- Job: cross member in the roof of a machine room. It carries the joint between a clear roof pane and a sheet-steel hood.
- Datum: the joint line, on the roof plane.
- Ends: it meets two longitudinal rails, each 100 mm high with its top on the roof plane. Their inner faces are 1,946 mm apart.
- Pane and hood both end on the joint line, one from each side, and each needs about 30 mm of support.
- The hood is held by three M6 screws, 15 mm to its side of the line, at 230, 970 and 1,710 mm from the front rail's face. They go in from above.
- Load: about 200 N, spread along the length.
- Damp air with grinding mist.
- 60 a year.

The member has to bridge 1,946 mm and give two sheets 30 mm of seat each, so it is 60 mm wide. A height of 100 mm matches the rails at both ends and lets the welds run down the full side.

Rectangular steel tube with a 3 mm wall does this with one saw cut at each end. Its second moment of area, less the round corners, is about 1.22 million mm⁴. Under 200 N plus its own 136 N it sags about 0.13 mm, so the sheets stay level.

The inside can't be reached, so the three M6 threads are blind rivet nuts. Their 9 mm holes are countersunk by 1 mm to let the nut heads lie flush under the hood. They are drilled in a jig after the frame is welded, so that welding distortion doesn't move them.

The part in build123d (millimetres):

```python
"""Hood rail, drawn where it stands in the machine: the joint line is at x = 3090 and z = 2198, with the hood toward +x, and the front rail's face is at y = 70."""

from build123d import *

X, Y, Z = Vector(1, 0, 0), Vector(0, 1, 0), Vector(0, 0, 1)
HERE = [Location()]


def spots(xs, ys, z=0):
    return [Pos(x, y, z) for x in xs for y in ys]


def both(v):
    return -v, v


def facing(normal, *points):
    across = X if abs(normal.Z) > 0.5 else Z.cross(normal)
    return [Location(Plane(p, x_dir=across, z_dir=normal)) for p in points]


def on(frames, places):
    return [f * p for f in (frames if isinstance(frames, list) else [frames]) for p in places]


def lifted(places, dz):
    return [p * Pos(0, 0, dz) for p in places]


def flipped(places, dz=0):
    return [p * Pos(0, 0, dz) * Rot(180, 0, 0) for p in places]


RIVET_NUT, RIVET_SINK = {4: (6, 11), 6: (9, 14)}, 1  # hole and length
LENGTH, WIDTH, HEIGHT = 3400, 2080, 2200
DECK = 250
SHEET = 2
TUBE, TUBE_WALL, TUBE_R, TOP_RAIL_H = 60, 3, 5, 100
BACK = WIDTH - 2 * SHEET
PANE = 8
FRONT = SHEET + PANE
ROOF = HEIGHT - SHEET
POST_TOP = ROOF - TOP_RAIL_H
HOOD_START = 3090
CROSS_RAILS_X = (2460, HOOD_START)
BACK_RAIL_SCREWS = facing(Y, *[(x, BACK + SHEET, POST_TOP + 50) for x in (400, 1460, 2480, 3000, 3170)])
BACK_SILL_SCREWS = facing(Y, *[(x, BACK + SHEET, DECK + 30) for x in (650, 1650, 2650, 3130)])
END_RAIL_Z = POST_TOP - TUBE / 2
END_SCREWS = facing(X, *[(LENGTH, y, z) for z in (DECK + 30, END_RAIL_Z - 15) for y in (500, 1150, 1700)])
HOOD_SCREWS = spots([HOOD_START + 15], [300, 1040, 1780], HEIGHT) + spots([3220], [FRONT + 30, BACK - 30], HEIGHT)
ROOF_PADS = spots([152, 806], [BACK - 30], ROOF + PANE)
TOP_TUBE = 40
BACK_RAIL_PANES = spots((540, 1190, 1600, 2360, 2560, 2990), [BACK - 30], ROOF + PANE)
LEFT_RAIL_PANES = spots([30], (900, 1500), ROOF + PANE)
ROOF_RAIL_PANES = spots([CROSS_RAILS_X[0] + d for d in both(16)], (400, 1000, 1600), ROOF + PANE)
FRONT_RAIL_PANES = spots((2600, 2990), [FRONT + TUBE / 2], ROOF + PANE)
TOP_RAIL_PANES = spots((200, 540, 740, 1190, 1390, 1870, 2350), [FRONT + TOP_TUBE / 2], ROOF + PANE) + spots([FRONT + TOP_TUBE / 2], [450], ROOF + PANE)
PANE_TOP_SCREWS = facing(-Y, *[(x, SHEET, ROOF - TOP_TUBE / 2) for x in (900, 1540, 1780, 2280)])
FASCIA_SCREWS = facing(-Y, *[(x, 0, POST_TOP + 50) for x in (2470, 2650, 3150)])
LATCH_H = 28
GATE_TUBE = 30
LOCK_POST = Pos(805, FRONT + GATE_TUBE / 2, DECK)
GATE_LOCK = facing(Y, (0, GATE_TUBE / 2, 965))[0]
GATE_LOCK_SCREWS = spots([0], both(30), LATCH_H)
LOCK_POST_NUTS = facing(-Y, *[(11, -GATE_TUBE / 2, z) for z in (90, 400, 1150, 1780)])
CABINET_TIES = flipped(spots([TUBE / 2], (1000, 1460, 1920), POST_TOP - SHEET))  # into the left rail
CUT = Mode.SUBTRACT


def rod(d, z0, z1, places=HERE, mode=Mode.ADD):
    with Locations(*lifted(places, (z0 + z1) / 2)):
        Cylinder(d / 2, z1 - z0, mode=mode)


def drill(d, depth, places, under=0):
    """Holes that start so far under their places."""
    rod(d, -under - depth, -under, places, CUT)


def spun(outline, places=HERE, mode=Mode.ADD):
    """A body of revolution about z from its (radius, z) corners."""
    with BuildSketch(Plane.XZ) as half:
        Polygon(*outline, align=None)
    with Locations(*places):
        add(Solid.revolve(half.sketch.face(), 360, Axis.Z), mode=mode)


def tube(w, h, plane, start, end, wall=TUBE_WALL, r=TUBE_R):
    with BuildSketch(plane.offset(start)) as walls:
        RectangleRounded(w, h, r)
        RectangleRounded(w - 2 * wall, h - 2 * wall, r - wall, mode=CUT)
    extrude(walls.sketch, end - start)


def rivet_seats(m, seats):
    """Countersunk holes for rivet nuts in a tube's wall."""
    r = RIVET_NUT[m][0] / 2
    if seats:
        spun([(0, 0), (0, -TUBE_WALL), (r, -TUBE_WALL), (r, -RIVET_SINK), (r + RIVET_SINK, 0)], seats, CUT)


def along_y(x, z):
    return Plane((x, 0, z), x_dir=-X, z_dir=Y)


RAIL_Z = POST_TOP + TOP_RAIL_H / 2
NUTS = {
    "Back sill": lifted(BACK_SILL_SCREWS, -SHEET),
    "End sill": lifted(END_SCREWS[:3], -SHEET),
    "End rail": lifted(END_SCREWS[3:], -SHEET),
    "Back rail": lifted(BACK_RAIL_SCREWS + HOOD_SCREWS[4:], -SHEET) + lifted(BACK_RAIL_PANES + ROOF_PADS, -PANE),
    "Front rail": lifted(FASCIA_SCREWS, -FRONT) + lifted(HOOD_SCREWS[3:4], -SHEET) + lifted(FRONT_RAIL_PANES, -PANE),
    "Left rail": lifted(LEFT_RAIL_PANES, -PANE) + lifted(CABINET_TIES, -SHEET),
    "Roof rail": lifted(ROOF_RAIL_PANES, -PANE),
    "Top rail": lifted(TOP_RAIL_PANES + PANE_TOP_SCREWS, -PANE),
    "Lock post": on(LOCK_POST, LOCK_POST_NUTS + on(GATE_LOCK, lifted(GATE_LOCK_SCREWS, -LATCH_H))),
    "Hood rail": lifted(HOOD_SCREWS[:3], -SHEET),
}
plane = along_y(CROSS_RAILS_X[1], RAIL_Z)
start = FRONT + TUBE
end = BACK - TUBE
w = TUBE
h = TOP_RAIL_H
nuts = NUTS["Hood rail"]
small_nuts = ()
mitres = ()
holes = ()

with BuildPart() as piece:
    tube(w, h, plane, start, end)
    for mitre in mitres:
        split(bisect_by=mitre, keep=Keep.BOTTOM)
    rivet_seats(6, nuts)
    rivet_seats(4, small_nuts)
    for d, depth, places in holes:
        drill(d, depth, places)

result = piece.part
```
